The fork at a push rod's tip must turn freely about the rod while thrust passes both ways. The part wanted is the axle of this swivel. Heights are from the rod's end face.

- The rod has an M18 × 1 internal thread, 16 mm deep, and is 24.5 mm thick.
- A thrust washer, 10.25 × 20 mm, runs on the axle with its lower face at 6 mm.
- A bush of 10 mm bore runs from 7.75 to 22.75 mm.
- A hardened washer, 10 × 20 mm, lies at 24.5 to 26.5 mm. Above it two M10 × 1 nuts, each 5 mm high, set the play and lock.
- The fork's closed sleeve leaves room up to 40.5 mm.
- Peak load 5.1 kN, push or pull.
- A spanner must be able to hold the axle. 300 a year.

Push goes through a shoulder and pull through a thin thread, so I choose 42CrMo4, turned and nickel plated.

The foot is an M18 × 1 thread, 14 mm long, with a run-out groove. Above it a collar, 24.8 mm across and 6 mm high, seats on the rod and carries the thrust washer. At peak the washer sees 5,100 / 232 mm² = 22 MPa. Two flats on the collar, 22 mm across, take the spanner.

The journal is 9.98 mm thick, to turn in the 10 mm bush. Its last 14 mm are threaded M10 × 1. In pull that thread carries 5,100 / 64.5 mm² = 79 MPa. It begins at 25 mm, inside the hardened washer, so the nuts can press the washer down while the bush runs on a plain surface.

The end is at 39 mm: 2.5 mm above the second nut and 1.5 mm below the sleeve's closed end.

CAD program (build123d, mm):

```python
"""Swivel spindle."""

import math
from build123d import *

LEAD_IN = 0.5  # chamfer of the collar's two edges
ROD_D = 25
ROD_END_THREAD = (18, 1)
ROD_END_THREAD_L = 14
COLLAR_H, COLLAR_AF = 6, 22
SPINDLE_D = 10
SPINDLE_L = 39
LOW = (Align.CENTER, Align.CENTER, Align.MIN)


def broken(section):
    """A closed outline of (diameter, z); a third number breaks that corner at 45 degrees."""
    points = []
    for before, here, after in zip(section[-1:] + section, section, section[1:] + section[:1]):
        for other in (before, after) if len(here) > 2 else (here,):
            across, along = other[0] - here[0], other[1] - here[1]
            share = here[2] / math.hypot(across / 2, along) if other is not here else 0
            points.append((here[0] + across * share, here[1] + along * share))
    return points


def half_section(section):
    """The sketch that is revolved about z into a turned piece."""
    with BuildSketch(Plane.XZ) as half:
        Polygon(*[(d / 2, z) for d, z in broken(section)], align=None)
    return half.sketch


def groove(root, z, width, outside):
    """Cuts a ring groove from z up."""
    revolve(half_section([(root, z), (outside, z), (outside, z + width), (root, z + width)]), Axis.Z, mode=Mode.SUBTRACT)


def flats(across, z0, z1):
    """Two spanner flats."""
    with Locations(*[(0, hand * across, z0) for hand in (1, -1)]):
        Box(2 * across, across, z1 - z0, align=LOW, mode=Mode.SUBTRACT)


RELIEF_W = 2


def relief(thread, z):
    """The groove in which an outside thread runs out: root, z, width."""
    return thread[0] - 1.5 * thread[1], z, RELIEF_W


SPINDLE_SECTION = [(0, -ROD_END_THREAD_L), (ROD_END_THREAD[0], -ROD_END_THREAD_L, 0.7), (ROD_END_THREAD[0], 0), (ROD_D - 0.2, 0, LEAD_IN), (ROD_D - 0.2, COLLAR_H, LEAD_IN),
                   (SPINDLE_D - 0.02, COLLAR_H), (SPINDLE_D - 0.02, SPINDLE_L, 0.7), (0, SPINDLE_L)]

with BuildPart() as spindle:
    revolve(half_section(SPINDLE_SECTION), Axis.Z)
    groove(*relief(ROD_END_THREAD, -RELIEF_W), ROD_D)
    flats(COLLAR_AF, 0, COLLAR_H)

result = spindle.part
```
